- One of two side plates on which a loudspeaker panel tilts, 20 degrees down and 7.6 up. This one also takes the tilt lock.
- Datum: the pivot; x forward, y up, z outward from the plate's middle.
- Panel: upright rear face at x 48.5; M3 screws from it at y -17 and 10, z 0.
- Guard rail on top: its underside passes 12 mm over the pivot and rises forward at 10 degrees; M3 screws at -1 and 35 mm along it.
- Supporting arm: face at z 3.5, M3 pivot screw with a 5.5 mm lock nut, upright plastic stop at x -24, y -17 to -33.
- Lock: a fixed M5 stud at x -6.1, y -26.3 squeezes the plate with 1.5 kN.
- Load: 100 N on the panel's front, 25.5 mm ahead of its rear face, down, rearward or inward.
- Outdoors; 100 a year.

Threads in its edges and a hard clamping face call for metal, and at this number it is milled from 6061 plate. The main plate is 6 mm thick.

An inward push pries the panel off about the foot's inner edge. With the plain plate that edge is 3 mm from the screws, and 100 N x 25.5 / 3 = 850 N pulls on them. A box on the inner side widens the foot to 19.5 mm and the lever to 16.5 mm, so the pull is 155 N. Two pockets, 11 mm deep between 2.5 mm ribs, lighten it.

The lock's stud runs in an arc slot 5.5 mm wide at 27 mm radius. It is a degree longer than the tilt at each end, so the stud never acts as a stop. A heel does that at the bottom: 10.6 mm long between its rounded corners, and angled to lie flat on the arm at 20 degrees down. A slot 3 mm deep keeps the pivot's nut from turning.

The part in CadQuery (millimetres):

```python
"""Right cheek: a side plate with the lock's slot, and a ribbed box on its inner side that braces the panel."""

from math import asin, atan2, cos, degrees, hypot, radians, sin, tan
import cadquery as cq

M3_CLEAR = 3.4
M5_CLEAR = 5.5
FLANGE_T = 1
CLAMP_H = 14
BASE_T = 12
DECK_Z = CLAMP_H + BASE_T
LOWER_H = 30
PAD_H = 3.5
TRAY_Z = DECK_Z + LOWER_H + PAD_H
TRAY_T = 1
SHELL_FRONT = 179
SHELL_H = 36.5
FLOOR_Z = TRAY_Z + TRAY_T
SHELL_Z = FLOOR_Z + FLANGE_T
SLOPE, PIVOT_Y, PIVOT_Z = 10, 216, 95
ARM_TOP = ((SHELL_Z + SHELL_H - PIVOT_Z) + (PIVOT_Y - SHELL_FRONT) * tan(radians(SLOPE))) * cos(radians(SLOPE))
CHEEK_T = 6
CHEEK_HUB = 8.5
CHEEK_FOOT = -25
CHEEK_SCREW_ZS = (-17, 10)
CHEEK_BOX_T, CHEEK_BOX_Y, CHEEK_POCKET_DEPTH, CHEEK_RIB = 13.5, 9, 11, 2.5
NUT_SLOT = 5.7
NUT_DEPTH = 3
RAIL_UNDER = 12
RAIL_SCREW_US = (-1, 35)
RIGHT_RAIL = dict(left=-12, right=6, rear=-19, rib=-4.5, nose=0.5)
TILT_DOWN = 20
HEEL_BACK = 24
HEEL_SPAN = (18, 30)
CHEEK_TOE = (8, -33)
CHEEK_WAIST_Y = 22
TILT_LOCK_R, TILT_LOCK_ANGLE = 27, -13
TILT_UP = round(degrees(atan2(RAIL_UNDER, -RIGHT_RAIL["rear"]) - asin(ARM_TOP / hypot(RAIL_UNDER, RIGHT_RAIL["rear"]))), 1)
COVER_Y = 264.5


def outline(points):
    """A polygon; a third number in a point rounds that corner."""
    sketch = cq.Sketch().face(cq.Wire.makePolygon([cq.Vector(*p[:2]) for p in points], close=True))
    for p in points:
        if len(p) > 2:
            sketch = sketch.vertices(cq.selectors.NearestToPointSelector((p[0], p[1], 0))).fillet(p[2]).reset()
    return sketch


def prism(points, start, end):
    """That polygon, drawn out from start to end along z."""
    return cq.Workplane("XY", origin=(0, 0, start)).placeSketch(outline(points)).extrude(end - start)


def sloped(u, w):
    """Forward and up from the pivot, for a point u up the arms' slope and w square to it."""
    a = radians(SLOPE)
    return u * cos(a) - w * sin(a), u * sin(a) + w * cos(a)


def tilt_lock(tilt=0, r=TILT_LOCK_R):
    """Forward and up from the pivot: where the lock's stud passes the right cheek at that tilt."""
    a = radians(TILT_LOCK_ANGLE - tilt)
    return r * sin(a), -r * cos(a)


CHEEK_FRONT = COVER_Y - PIVOT_Y


def rail_line(y, drop=0):
    """The rails' underside, that far ahead of the pivot."""
    return y, (RAIL_UNDER - drop) / cos(radians(SLOPE)) + y * tan(radians(SLOPE))


def cheek_floor(y, rise=0):
    """The cheek's lower edge, that far ahead of the pivot."""
    return y, -CHEEK_HUB + rise + (CHEEK_FOOT + CHEEK_HUB) * y / CHEEK_FRONT


def heel(below):
    """The heel's face, which lies flat on the arm at the lower stop, that far below the pivot."""
    a = radians(TILT_DOWN)
    return below * sin(a) - HEEL_BACK * cos(a), -below * cos(a) - HEEL_BACK * sin(a)


def cheek_outline():
    return [(*heel(HEEL_SPAN[0]), 2), (*heel(HEEL_SPAN[1]), 1), (*CHEEK_TOE, 6), (*cheek_floor(CHEEK_WAIST_Y), 8), (*cheek_floor(CHEEK_FRONT), 1),
            rail_line(CHEEK_FRONT), (*rail_line(-CHEEK_HUB), 1)]


def lock_slot():
    """The arc that the lock's stud runs in, a degree longer than the tilt at each end."""
    rear, front = TILT_UP + 1, -TILT_DOWN - 1
    middle = (rear + front) / 2
    outer_r, inner_r = TILT_LOCK_R + M5_CLEAR / 2, TILT_LOCK_R - M5_CLEAR / 2
    return (
        cq.Workplane("XY")
        .moveTo(*tilt_lock(rear, outer_r))
        .threePointArc(tilt_lock(middle, outer_r), tilt_lock(front, outer_r))
        .tangentArcPoint(tilt_lock(front, inner_r), relative=False)
        .threePointArc(tilt_lock(middle, inner_r), tilt_lock(rear, inner_r))
        .tangentArcPoint(tilt_lock(rear, outer_r), relative=False)
        .close()
        .extrude(CHEEK_T / 2, both=True)
    )


def cheek_box():
    return [cheek_floor(CHEEK_BOX_Y), (*cheek_floor(CHEEK_FRONT), 1), rail_line(CHEEK_FRONT), rail_line(CHEEK_BOX_Y)]


def cheek_pockets():
    rear, front, r = CHEEK_BOX_Y + CHEEK_RIB, CHEEK_FRONT - CHEEK_RIB, 3.2
    middle = (rear + front) / 2
    return [[(*cheek_floor(a, CHEEK_RIB), r), (*cheek_floor(b, CHEEK_RIB), r), (*rail_line(b, CHEEK_RIB), r), (*rail_line(a, CHEEK_RIB), r)]
            for a, b in ((rear, middle - CHEEK_RIB / 2), (middle + CHEEK_RIB / 2, front))]


CHEEK_TAP_DEPTH, CHEEK_DRILL_DEPTH = 6, 7
CHEEK_TAPS = ([((*sloped(u, RAIL_UNDER), 0), (*sloped(0, -1), 0)) for u in RAIL_SCREW_US]
              + [((CHEEK_FRONT, z, 0), (-1, 0, 0)) for z in CHEEK_SCREW_ZS])


def cheek_features(body):
    """Pivot hole, the slot that holds its nut, and the tapped holes in the edges."""
    face = cq.Workplane("XY", origin=(0, 0, -CHEEK_T / 2))
    body = body.cut(face.circle(M3_CLEAR / 2).extrude(CHEEK_T))
    body = body.cut(face.slot2D(NUT_SLOT + 4, NUT_SLOT).extrude(NUT_DEPTH))
    for at, along in CHEEK_TAPS:
        edge = cq.Plane(origin=at, normal=along)
        body = body.cut(cq.Workplane(edge).circle(1.5).extrude(CHEEK_TAP_DEPTH))
        body = body.cut(cq.Workplane(edge).circle(1.25).extrude(CHEEK_DRILL_DEPTH))
    return body


inner = -CHEEK_T / 2 - CHEEK_BOX_T
cheek = prism(cheek_outline(), -CHEEK_T / 2, CHEEK_T / 2)
cheek = cheek.union(prism(cheek_box(), inner, -CHEEK_T / 2))
for pocket in cheek_pockets():
    cheek = cheek.cut(prism(pocket, inner, inner + CHEEK_POCKET_DEPTH))
cheek = cheek.cut(lock_slot())

result = cheek_features(cheek)
```
